On each side of a delivery robot, a rocking lever joins a drive wheel to a castor. This is its upright plate; the same piece serves left and right, 400 a year. Datum: below the wheel's axis on the floor, x along, z up.
- Pivot boss, 35 mm diameter, at (−145, 75); swing ±4°.
- Wheel bearing housing at (0, 82.5): 56 mm spigot, four M5 on a 70 mm circle.
- Castor pad, top at z 136, x −370 to −270. The castor's axis is at x −320, 14 mm beside the plate's middle. It trails 38 mm in any direction and carries up to 860 N.
- Buffers of 25 mm diameter at x 145, faces at z 54 and 142, end the swing.
- Keep clear of the floor plate at z 24, and of a shelf at z 162 beyond x −330.

One flat piece of 8 mm S235, laser-cut, carries everything in one plane; boss and pad are welded to it.

The buffers shape the tail. Its lower and upper edges are drawn so that each lies level on its buffer at 4°, and the rubber is pressed squarely. At rest about 20 mm is free on either side. At 4° the belly is still over 2 mm clear of the floor plate, and the nose as far below the shelf.

The rubber gives, however, and on rubber alone these gaps would be too small. If the drive wheel hangs in a hole, 860 N at the castor presses the lower buffer with 860 × 175 / 290 = 520 N. At roughly 50 N/mm, that is about 10 mm; after 4 mm the belly would already strike the floor plate and the nose the shelf. So the floor plate's designer is asked for a steel stop under the tail at x 120, 12 mm wide, with its top at z 52. The floor plate doesn't have it yet, and the rocker plate isn't made before it does. At 4° the tail's lower edge is straight from x 109 outward, and covers the stop's full width. The stop ends the swing after 2 mm of give and leaves 1 mm free at belly and nose. With the castor trailing outward, it takes up to 860 × 213 / 265 = 690 N. The floor may sink by 1 mm at most under that, which still leaves 0.4 mm at the belly.

The nose stands on the castor pad. Beyond x −325 it is at most 11 mm high, so that it passes under the shelf when it rises. Behind the pad the plate climbs to a hump, because the root is the weakest place, about 28.5 mm deep. With the castor trailing sideways, 860 N bends it with 46 N m and twists it with 45 N m. Together that is about 160 MPa, against a yield of 235 MPa. This is the point to test for fatigue.

Boss and housing holes have 0.3 mm of play.

The part in CadQuery (millimetres):

```python
"""Rocker plate. Drawn flat, x along the robot and y up. The tail's edges lie level on the buffers at the ends of the swing, and the nose stays under the shelf."""

import math

import cadquery as cq

FREE = {3: 3.4, 4: 4.5, 5: 5.5, 6: 6.6, 8: 9.0, 10: 11.0}  # clearance holes
CLEARANCE = 20
POST_X = 145
FLOOR_T = 4
FLOOR_Z = CLEARANCE + FLOOR_T
WALL_TOP = 162
WHEEL_D = 165
AXLE_Z = WHEEL_D / 2
PIVOT_X = -POST_X
PIVOT_Z = 75
ROCK = 4
ROCKER_T = 8
BOSS_D = 35
BUFFER_D = 25
BUFFER_H = 20
LOWER_BUFFER_H = 30  # both buffers stand clear of the tail until the ends of its swing, so that the drive wheel keeps its load
CASTOR_X = 320
CASTOR_H = 128
PAD = (100, 104)
PAD_T = 8
SERVO_PCD = 70
HOUSING_SPIGOT = 56


def rounded(points):
    """A sketch through (x, y) or (x, y, corner radius)."""
    outline = [p[:2] for p in points]
    sketch = cq.Sketch().polygon(outline + outline[:1])
    for p in points:
        if len(p) > 2 and p[2]:
            corner = cq.selectors.NearestToPointSelector((p[0], p[1], 0))
            sketch = sketch.vertices(corner).fillet(p[2]).reset()
    return sketch


def rocked(x, z, angle):
    """Where a point of the rocker lies when it is turned about its pivot."""
    dx, dz, a = x - PIVOT_X, z - PIVOT_Z, math.radians(angle)
    return PIVOT_X + dx * math.cos(a) - dz * math.sin(a), PIVOT_Z + dx * math.sin(a) + dz * math.cos(a)


low, high, pad = FLOOR_Z + LOWER_BUFFER_H, WALL_TOP - BUFFER_H, CASTOR_H + PAD_T
near, far, nose = POST_X - BUFFER_D, POST_X + BUFFER_D, -CASTOR_X - PAD[0] / 2
outline = [(-185, 46, 25), (-40, 39, 40), (45, 39, 40), (*rocked(near - 15, low, ROCK), 20), (*rocked(far, low, ROCK), 6), (*rocked(far, high, -ROCK), 6),
           (*rocked(near, high, -ROCK), 40), (-165, 126, 30), (-235, 176, 30), (nose + 45, 147, 30), (nose + 8, 144, 5), (nose + 5, pad), (nose + PAD[0] + 4, pad, 3), (-215, 95, 40)]
plate = (
    cq.Workplane("XY")
    .placeSketch(rounded(outline))
    .extrude(ROCKER_T)
    .faces(">Z")
    .workplane(origin=(0, 0, ROCKER_T))
    .pushPoints([(PIVOT_X, PIVOT_Z)])
    .hole(BOSS_D + 0.3)
    .pushPoints([(0, AXLE_Z)])
    .hole(HOUSING_SPIGOT + 0.3)
    .center(0, AXLE_Z)
    .polarArray(SERVO_PCD / 2, 45, 360, 4)
    .hole(FREE[5])
)

result = plate
```
